Please design the catch that holds a breaker on its 35 mm rail. It snaps on when the breaker is pressed home, and a screwdriver draws it down from below. Heights count from the rail's lower edge, depths backward from the case floor that the rail rests on.

The rail's lip is 1 mm thick. On the widest rail its edge sits 0.3 mm lower. The catch slides vertically in a case channel 9.8 mm wide, at depths 0.2 to 3.2 mm, that ends 1.3 mm below the edge. Above -8.5 mm, a middle strip 5.2 mm wide is open back to 4.5 mm. Lugs reach 1 mm into both sides of the channel from -13.5 to -10 mm, and should limit travel to 3.5 mm. With the catch up, it may extend down to -25.5 mm.

A 4 mm wide spring stands on a case ledge at -17.5 mm. From there up to -7 mm the channel deepens into a pocket for it, 4.2 mm wide, from 0.4 mm in front of the floor to 3.8 mm behind it. It is 10 mm long with the catch up, and pushes with 3 to 10 N. Indoor use, 500,000 a year.

The clip has to slide freely, yet leave no play on the rail. Acetal slides on the case without grease, and moulding gives the whole shape in one shot. The blade is 9.5 x 2.7 mm, with 0.15 mm of play a side.

The nose reaches 2.5 mm above the rail's edge. The straight ramp on its back starts 0.35 mm below that edge, so even the widest rail meets the slope and pushes the clip down. Drawn down 3.5 mm, the nose clears the edge by 1 mm.

The catching face slopes by 0.15 mm per millimetre. The spring lifts it until the lip is wedged against the floor, short of the upper stop. The nose then reaches at least 1 mm behind the lip.

A window 4.3 mm wide holds the spring within the blade. Notches 7 mm long run over the 3.5 mm lugs and so give the 3.5 mm of travel. A 4 x 1.8 mm slot at the foot takes the screwdriver.

CAD program (build123d, mm):

```python
"""Rail clip. The lip of the IEC 60715 rail cams its nose down; its sloping catch then wedges the lip on the floor, short of the clip's stop.

With the catch up, y runs up from 25.5 mm below the rail's lower edge, and x forward from the blade's middle, 1.7 mm behind the case floor.
FLOOR and CLIP_X count from the back of the case."""

from build123d import *

PLAY = 0.15
FLOOR = 5.5
RAIL_T = 1
HEEL = 24.2
CLIP_X = 3.8
CLIP_T = 2.7
CLIP_W = 9.5
CLIP_Y = 1.4
CLIP_NOSE = 28
CLIP_RAMP = 25  # one straight ramp, from below the edge of the widest rail
CLIP_GRIP, CLIP_WEDGE = 27, 0.15  # where the catch stands a lip's thickness off the floor, and its slope
CLIP_WINDOW, CLIP_NOTCH = (8, 18), (12, 19)


def patch(x0, y0, x1, y1):
    with BuildSketch() as sketch:
        with Locations((x0, y0)):
            Rectangle(x1 - x0, y1 - y0, align=Align.MIN)
    return sketch.sketch


def rounded(*corners):
    """A polygon, counter-clockwise; a third number rounds its corner."""
    with BuildSketch() as sketch:
        Polygon(*[c[:2] for c in corners], align=None)
        for x, y, *radius in corners:
            if radius:
                fillet(sketch.vertices().sort_by_distance((x, y, 0))[0], radius[0])
    return sketch.sketch


def prism(sketch, z0, z1, taper=0):
    """The sketch from z0 to z1; with a taper it narrows toward z1."""
    solids = []
    for face in sketch.faces():
        with BuildPart() as part:
            extrude(face, abs(z1 - z0), dir=(0, 0, z1 - z0))
            if taper:
                draft(part.faces().filter_by(Plane.XY, reverse=True), Plane.XY, taper if z1 > z0 else -taper)
        solids.append(Pos(0, 0, z0) * part.solid())
    return Part(solids)


def catch(y):
    return FLOOR - RAIL_T - CLIP_X + (CLIP_GRIP - y) * CLIP_WEDGE, y

back, front, root, wing = -CLIP_T / 2, CLIP_T / 2, HEEL - PLAY, CLIP_NOSE - 0.7
with BuildPart() as part:
    add(prism(rounded((back, CLIP_Y), (front, CLIP_Y), (front, root), catch(root), catch(wing), (0.1, wing), (back, 25.6, 1)), -CLIP_W / 2, CLIP_W / 2))
    add(prism(rounded((-2.65, 20.5), (0, 20.5), catch(root), catch(CLIP_NOSE), (0.15, CLIP_NOSE), (-2.65, CLIP_RAMP, 0.5)), -2.45, 2.45))
    with BuildSketch(Plane.YZ):
        add(patch(CLIP_WINDOW[0] - 0.5, -2.15, CLIP_WINDOW[1], 2.15))
        add(patch(CLIP_Y + 1, -2, CLIP_Y + 2.8, 2))  # screwdriver slot
        with Locations((sum(CLIP_NOTCH) / 2, 0)), GridLocations(1, CLIP_W, 1, 2):
            Rectangle(CLIP_NOTCH[1] - CLIP_NOTCH[0], 2)
    extrude(amount=CLIP_T, both=True, mode=Mode.SUBTRACT)

result = part.part
```
